Inside a robot's elbow sits a motor whose plugs must be reached from the left. Measured forward and up from the elbow axis, the casting has a window 74 × 78 mm centred at (53, 160), which runs into a 48 mm round hole at (9, 166). M5 threads lie at (−22, 114), (92, 114), (92, 206) and (20, 206). The flat face spans −33 to 103 forward and 103 to 217 up, less the upper rear corner beyond a line from (−37, 163) to (7, 214). Close all this against spatter, yet let two leads out at (9, 166) through a split grommet made for a 46 mm hole. The larger lead's plug is 43.4 mm across. We need 600 yearly.

One flat plate can do both jobs, closing the window and holding the grommet. I cut it by laser from 2 mm DC01 sheet. Its outline runs from −30 to 100 mm forward and from 106 to 214 mm up, with the upper rear corner cut off so that it stays on the flat. The 46 mm hole suits the grommet and lets the 43.4 mm plug through, so the lead needs no new plug when the plate comes off. The narrowest metal beside that hole, at the sloping edge, is 4.6 mm. Four 5.5 mm holes take the M5 screws, 8 mm inside the straight edges. The part is tumbled, so the hole's edge does not cut the rubber, and powder coated.

The part in build123d (millimetres):

```python
"""Motor hatch. The motor in the elbow is unplugged, unscrewed and taken out behind it.
Drawn flat from the elbow axis: x is forward, y is up, and z runs through the sheet toward the casting"""

from build123d import *

UP = (0, 0, 1)
CLEAR = {3: 3.4, 4: 4.5, 5: 5.5, 6: 6.6, 8: 9, 10: 11, 12: 13.5, 16: 18}
SHEET = 2
LEAD_HOLE = 46
LEAD_WAYS = (-9, 9)
HATCH, HATCH_Y = [(-30, 106), (100, 106), (100, 214), (14, 214), (-30, 163)], 52.5
HATCH_SCREWS = [(-22, 114), (92, 114), (92, 206), (20, 206)]


def outline(points, corner=0, inset=0):
    """A polygon with round corners, drawn in by inset."""
    with BuildSketch() as sketch:
        with BuildLine():
            Polyline(*points, close=True)
        make_face()
        if inset:
            offset(amount=-inset, kind=Kind.INTERSECTION)
        if corner:
            fillet(sketch.vertices(), corner)
    face = sketch.face()
    return face if face.normal_at().Z > 0 else -face


J3_LEAD_HOLE = Vector(LEAD_WAYS[1], HATCH_Y + SHEET, 166)


def holed(face, places, d):
    """A flat with round holes."""
    with BuildSketch() as sketch:
        add(face)
        with Locations(*places):
            Circle(d / 2, mode=Mode.SUBTRACT)
    return sketch.face()


face = holed(holed(outline(HATCH, 6), HATCH_SCREWS, CLEAR[5]), [(J3_LEAD_HOLE.X, J3_LEAD_HOLE.Z)], LEAD_HOLE)
thick = SHEET

with BuildPart() as part:
    extrude(face, amount=thick, dir=UP)

result = part.part
```
